The worm of a robot's turret lies under the roof of a sealed aluminium case, and service staff must be able to press fresh grease onto it with ordinary hand tools, without opening the case or carrying a grease gun. The flat roof has a 5.5 mm hole above the worm, with an M4 thread, 12 mm deep, 12 mm to each side of it along the vehicle. A column of 35 mm radius turns about an axis 61 mm to one side of the hole and 4 mm behind it, and a wider flange turns 79 mm above the roof. Round the column a separate ring of 54 mm radius is let in flush with the roof. On the side away from the column the roof is flat for 6 mm from the hole's middle, and then rounds down with a radius of 30 mm. Rain and dust must stay out. Forty a year are wanted.

A set screw can be both piston and plug, so the part is a small block with a threaded bore. It is milled from 6061, 18 × 36 × 35 mm, which stays well clear of the column and the flange.

The M10 bore is 29 mm deep and ends in a 5.5 mm passage that meets the hole in the roof. With a 10 mm set screw flush at the top, about 1.2 cm³ of grease fits below it. Turning the screw down presses the grease out, and the screw then keeps closing the bore.

Two M4 screws stand 12 mm to either side. Their heads are sunk 18 mm, so 25 mm screws reach 8 mm into the roof. About 3 mm of metal remains between these recesses and the grease bore, and 4 mm at the sides.

A plain foot would lap 2 mm over the ring, and rock if that stands proud; its other edge would overhang the flat by 3 mm and gape 0.15 mm there. So both long lower edges have a 3 mm chamfer. The foot then starts 1 mm clear of the ring and ends where the flat does, and the block can go on either way round.

Bare metal on metal won't keep rain out, so the block is bedded on the roof in oil-resistant sealant. A greased 5 mm rod stands in the grease passage until the screws are tight, and keeps the sealant out of it.

The part in CadQuery (millimetres):

```python
"""Grease cup. Turning its set screw down presses grease onto the worm.
x and y are measured from the column's axis, with forward at -y, and z from the roof up."""

import cadquery as cq

GREASE_CUP_AT, GREASE_CUP = (61, -4), (18, 36, 35)  # on the turret's roof
CLEAR = {4: 4.5}
COUNTERBORE = {4: 7.8}

GREASE_WAY, GREASE_CUP_SINK = 5.5, 18
GREASE_CUP_CHAMFER = 3  # under both long sides: the foot stands on the roof's flat alone, bedded in sealant
GREASE_CUP_SCREWS = [(0, 24 / 2), (0, -24 / 2)]  # from the cup's axis

(x, y), (width, length, height) = GREASE_CUP_AT, GREASE_CUP
part = (
    cq.Workplane("XY", origin=(x, y, 0))
    .box(width, length, height, centered=(True, True, False))
    .edges("|Z")
    .fillet(3)
)

out, foot = width / 2 + 1, width / 2 - GREASE_CUP_CHAMFER  # the cuts start 1 mm outside the block
for s in (-1, 1):
    part = part.cut(
        cq.Workplane("XZ", origin=(x, y, 0))
        .polyline([(s * out, -1), (s * (foot - 1), -1), (s * out, out - foot)])
        .close()
        .extrude(length / 2 + 1, both=True)
    )

result = (
    part.faces(">Z")
    .workplane(origin=(x, y, height))
    .cboreHole(GREASE_WAY, 10, height - 6)
    .faces(">Z")
    .workplane(origin=(x, y, height))
    .pushPoints(GREASE_CUP_SCREWS)
    .cboreHole(CLEAR[4], COUNTERBORE[4], GREASE_CUP_SINK)
)
```
